One M5 × 16 nylon screw, put in from above, keeps both wings of a model glider from sliding off, and this piece, buried in the fuselage's foam, is what it screws into. With the screw's axis and the plane square to it, midway between the wings' tongues, as datum, a tongue from each wing lies across the axis, about 14.5 mm wide and 3.6 mm thick, one from 0.1 to 3.7 mm above the plane and the other as far below it. Lift goes through a separate spar, so the load is the screw's pull, some 300 N when tightened by hand; the screw is undone every flying day, and 3,000 blocks are needed a year.

A thread in plastic would wear out with daily use, so the block holds a brass M5 insert, 8 mm long. It is a slim one, 6 mm over the knurl; the common M5 insert, about 7 mm, wants a hole of about 6.4 mm and doesn't fit here. I mould the block in nylon.

The insert is melted in from below and stops under a shoulder, 1.6 mm under the tongues' floor. The screw then pulls it against the shoulder, where an insert set from above could be drawn out. With both tongues in place, about 6.7 mm of the screw is in the thread. A boss of 11 mm diameter reaches 7.5 mm below the block and surrounds the brass with about 2.4 mm of nylon.

The block is 14 × 22 × 12 mm. A slot 16.4 mm wide runs across it, so the tongues find their way between two cheeks with nearly 1 mm to spare on each side. The floor under them is 3.1 mm thick. The screw's hole is 5.3 mm with a countersink that guides the tip in.

CAD program (build123d, mm):

```python
"""Screw block. Both tongues lie between its cheeks. The insert is set from below, so that the screw draws it on its shoulder."""

import math
from build123d import *

DRAFT = 1.5  # degrees, of the slot's sides
INSERT_MELT = 0.2  # a heat-set insert's hole is so much under its knurl
TONGUE = (15, 3.6)
TONGUE_GAP = 0.1
BLOCK, BLOCK_FOOT, BLOCK_BOSS = (14, 22, 12), -7, (11, 7.5)  # its size, its underside, and the diameter and length of the boss below
WING_INSERT = (6, 8, 5)
WING_INSERT_Z = -5.5
TONGUES_TOP = TONGUE[1] + TONGUE_GAP + 0.1
BLOCK_FLOOR = -TONGUES_TOP - 0.1


def tan(degrees):
    return math.tan(math.radians(degrees))


def outline(points, radius=0):
    """A flat face with these corners, rounded."""
    face = Face(Wire.make_polygon(points))
    face = face if face.normal_at().Z > 0 else Face(Wire.make_polygon(points[::-1]))
    return face.fillet_2d(radius, face.vertices()) if radius else face


def rectangle(x0, x1, y0, y1, radius=0):
    return outline([(x0, y0), (x1, y0), (x1, y1), (x0, y1)], radius)


def pocket(x0, x1, y0, y1, floor, mouth, radius=1, plane=Plane.XY):
    """A drafted pocket whose floor has these sizes."""
    grow = abs(mouth - floor) * tan(DRAFT)
    return Solid.make_loft([plane.offset(at) * rectangle(x0 - g, x1 + g, y0 - g, y1 + g, radius).outer_wire() for at, g in ((floor, 0), (mouth, grow))], ruled=True)


def rod(start, end, d, end_d=None):
    """A cylinder or cone from one point to another."""
    way = Vector(end) - Vector(start)
    plane = Plane(Vector(start), z_dir=way)
    return Solid.make_cone(d / 2, end_d / 2, way.length, plane) if end_d else Solid.make_cylinder(d / 2, way.length, plane)


def insert_seat():
    """It narrows inward; the insert's knurl melts into it."""
    d = WING_INSERT[0] - INSERT_MELT
    return rod((0, 0, WING_INSERT_Z), (0, 0, BLOCK_FOOT - BLOCK_BOSS[1] - 1), d - 0.1, d + 0.1)


(w, l, h), half = BLOCK, TONGUE[0] / 2 + 0.7
with BuildPart() as part:
    with BuildSketch(Plane.XY.offset(BLOCK_FOOT)):
        RectangleRounded(w, l, 1)
    extrude(amount=h, taper=0.7)
    add(rod((0, 0, BLOCK_FOOT), (0, 0, BLOCK_FOOT - BLOCK_BOSS[1]), BLOCK_BOSS[0], BLOCK_BOSS[0] - 0.3))
    add([pocket(-w, w, -half, half, BLOCK_FLOOR, h), insert_seat()], mode=Mode.SUBTRACT)
    with Locations((0, 0, BLOCK_FLOOR)):
        CounterSinkHole(2.65, 3.25, h, 90)

result = part.part
```
